Liquid sucked in through a spin coater's chuck must not reach the valve or pump, so a removable cup under the motor has to catch 20 ml of photoresist, acetone or isopropanol before the level reaches the end of the 6 mm spindle that delivers it. The cup fits by hand into a fixed collar; from the collar's lower face, an M56 x 1.5 internal thread runs up to 9.5 mm and a smooth 52 mm bore, which opens to 53 mm over its lowest 1.5 mm, from there to a roof at 16.5 mm, while the spindle ends at 13.5 mm and the bench lies 9 mm below. It must seal at up to 90 kPa below the room and not work loose beside a motor running at 8,000 rpm; with 300 a year, a mould is not affordable.

Polypropylene bears acetone and isopropanol, and it turns easily from bar, which needs no mould.

The bore is 45 mm and its floor lies 1 mm below the collar's face. Up to the spindle's end the cup holds 1,590 mm² x 14.5 mm = 23 ml, against the 20 ml asked. A 2 mm radius at the floor leaves no sharp corner for resist to dry in. The rim stops 0.5 mm short of the roof, so the shoulder seats first.

A groove of 48.8 mm diameter near the rim takes a 48 x 2 mm O-ring. In the 52 mm bore the cord has 1.6 mm of room, a squeeze of one fifth. The ring lies between liquid and thread, so resist cannot glue the thread, and its friction keeps the cup from turning loose.

The knurled grip is 62 mm across and 5 mm high, which leaves 4 mm above the bench. It makes the floor 4 mm thick; at 90 kPa this sees about 1.24 x 0.09 x 22.5² / 4² = 3.5 MPa, little for polypropylene.

CAD program (CadQuery, mm):

```python
"""Trap cup. Origin: the middle of the shoulder that seats on the collar. It keeps what the chuck swallows from the valve, and unscrews by hand."""

import cadquery as cq

LEAD_IN = 0.5
BELL_D = 62
BELL_BORE = 52
CUP_D, CUP_H, CUP_GRIP_H = BELL_BORE - 0.2, 16, 5  # its knurled grip stands out under the collar
CUP_BORE, CUP_DEEP, CUP_FLOOR_R = 45, 17, 2  # 23 ml up to the spindle's end
CUP_THREAD = 56
CUP_PITCH = 1.5
CUP_THREAD_L = 9
CUP_RELIEF_W = 2.3
CUP_RELIEF_D = CUP_THREAD - 1.5 * CUP_PITCH
CUP_RING_UP = 13.2
CUP_GROOVE_D, CUP_GROOVE_W = 48.8, 2.6  # squeezes the 48 x 2 O-ring by a fifth

grip, relief, crest, wall, bore, floor = BELL_D / 2, CUP_RELIEF_D / 2, CUP_THREAD / 2, CUP_D / 2, CUP_BORE / 2, CUP_H - CUP_DEEP
groove = CUP_GROOVE_D / 2
groove_low, groove_high = CUP_RING_UP - CUP_GROOVE_W / 2, CUP_RING_UP + CUP_GROOVE_W / 2

cup = (
    cq.Workplane("XZ")
    .polyline([
        (0, -CUP_GRIP_H), (grip - LEAD_IN, -CUP_GRIP_H), (grip, -CUP_GRIP_H + LEAD_IN), (grip, 0),
        (relief, 0), (relief, CUP_RELIEF_W), (crest, CUP_RELIEF_W),
        (crest, CUP_THREAD_L - (crest - relief)), (relief, CUP_THREAD_L), (wall, CUP_THREAD_L),
        (wall, groove_low), (groove, groove_low), (groove, groove_high), (wall, groove_high),
        (wall, CUP_H - LEAD_IN), (wall - LEAD_IN, CUP_H), (bore, CUP_H),
    ])
    .lineTo(bore, floor + CUP_FLOOR_R)
    .tangentArcPoint((bore - CUP_FLOOR_R, floor), relative=False)
    .lineTo(0, floor)
    .close()
    .revolve(360, (0, 0, 0), (0, 1, 0))
)

result = cup
```
